Water is let out of a compressed air filter by turning a knob below it. This part is the valve's moving stem; it rises 2.5 mm to open.

Depths are from the top of the brass housing, where the part must stop when shut:
- Housing: a cone from 7.6 to 6.2 mm diameter at 1.2, a 6.2 mm bore to 8.2, an M6 x 1 left-hand thread to 12.5, then a 9.5 mm recess.
- O-rings: 4 x 1.5 closes on the cone; 4.5 x 1 keeps water off the thread.
- Knob: top at 15, bore 4.52 mm and 6 mm long, driven without slip. An M4 nut, 2 mm thick, holds it from below.
- Water leaves downward through the part's end.
- Up to 16 bar from above, about 50 N.
- It is dropped in from above and turned home before the knob goes on.
- 20,000 a year.

Water must get past the cone yet never reach the thread, so I put its way out between the two rings. Under the head is the groove for the seat ring, then a waterway with a 1.8 mm cross hole, then the groove for the lower ring. That groove's 4.5 mm root squeezes the ring by 15% in the 6.2 mm bore. A 2.2 mm hole leads down to the tip.

The head is 8.5 mm across, wider than the cone's mouth, so it stops on the housing and the ring isn't crushed. Pressure helps to keep it shut. A 1.5 mm slot in the head takes a screwdriver for assembly.

Below the M6 thread a 4.6 mm neck with a straight knurl drives the knob, and an M4 tail takes its nut. The tail has only about 0.5 mm of wall under its thread, so the nut must be tightened gently.

C360 brass stands water and turns cleanly from bar, including the fine grooves.

The model, in OpenSCAD:

```openscad
// Drain stem.

$fn = 96;
eps = 0.01;

BOWL_Z = 17;
STEM_GROOVE_W = 1.5;
GROOVE_W = 2;
BOWL_FLOOR = 5;
DRAIN_TOP = 3;
COCK_HEAD_D = 8.5;
COCK_HEAD_H = 3;
COCK_HEAD_FILLET = 1;
SLOT_W = 1.5;
SLOT_DEPTH = 1.5;
COCK_D = 6;
COCK_NECK_D = 4.6;
COCK_KNURL = 4.8;
COCK_BORE = 2.2;
COCK_HOLE_D = 1.8;
COCK_LAND = 0.7;
TAIL_D = 4;
TAIL_L = 4;
KNOB_TOP = 10;
COCK_RING = [4, 1.5];
GLAND_RING = [4.5, 1];
DRAIN_Z = BOWL_Z + BOWL_FLOOR;
COCK_Z = DRAIN_Z + DRAIN_TOP;
COCK_HOLE_Z = -GROOVE_W - COCK_LAND - GROOVE_W / 2;
COCK_GLAND_Z = COCK_HOLE_Z - GROOVE_W / 2 - COCK_LAND - STEM_GROOVE_W / 2;
COCK_GROOVES = [  // root, middle, width
    [COCK_RING[0], -GROOVE_W / 2, GROOVE_W],          // seat ring groove
    [COCK_NECK_D, COCK_HOLE_Z, GROOVE_W],             // waterway
    [GLAND_RING[0], COCK_GLAND_Z, STEM_GROOVE_W],     // gland ring groove
];
COCK_SHOULDER = KNOB_TOP - COCK_Z;
COCK_TIP = COCK_SHOULDER - COCK_KNURL - TAIL_L;

r = COCK_D / 2;
neck = COCK_NECK_D / 2;
head = COCK_HEAD_D / 2;
tail = TAIL_D / 2;

// Half section, x is the radius and y the height.
module section() {
    difference() {
        polygon(concat(
            [
                [0, COCK_TIP],
                [tail - 0.4, COCK_TIP],
                [tail, COCK_TIP + 0.4],
                [tail, COCK_TIP + TAIL_L],
                [neck, COCK_TIP + TAIL_L + neck - tail],
                [neck, COCK_SHOULDER],
                [r, COCK_SHOULDER + r - neck],
                [r, 0],
                [head, 0],
            ],
            [for (i = [0 : $fn / 4]) let (a = i * 360 / $fn)
                [head - COCK_HEAD_FILLET * (1 - cos(a)),
                 COCK_HEAD_H - COCK_HEAD_FILLET * (1 - sin(a))]],
            [[0, COCK_HEAD_H]]
        ));
        for (groove = COCK_GROOVES)
            translate([groove[0] / 2, groove[1] - groove[2] / 2])
                square([r, groove[2]]);
    }
}

module stem() {
    difference() {
        rotate_extrude() section();

        // bore, up from the tip
        translate([0, 0, COCK_TIP - eps])
            cylinder(d = COCK_BORE, h = COCK_HOLE_Z + 0.5 - COCK_TIP + eps);

        // cross hole in the waterway
        translate([0, 0, COCK_HOLE_Z])
            rotate([0, 90, 0])
                cylinder(d = COCK_HOLE_D, h = COCK_D, center = true);

        // screwdriver slot
        translate([-COCK_HEAD_D, -SLOT_W / 2, COCK_HEAD_H - SLOT_DEPTH])
            cube([2 * COCK_HEAD_D, SLOT_W, SLOT_DEPTH + eps]);
    }
}

stem();
```
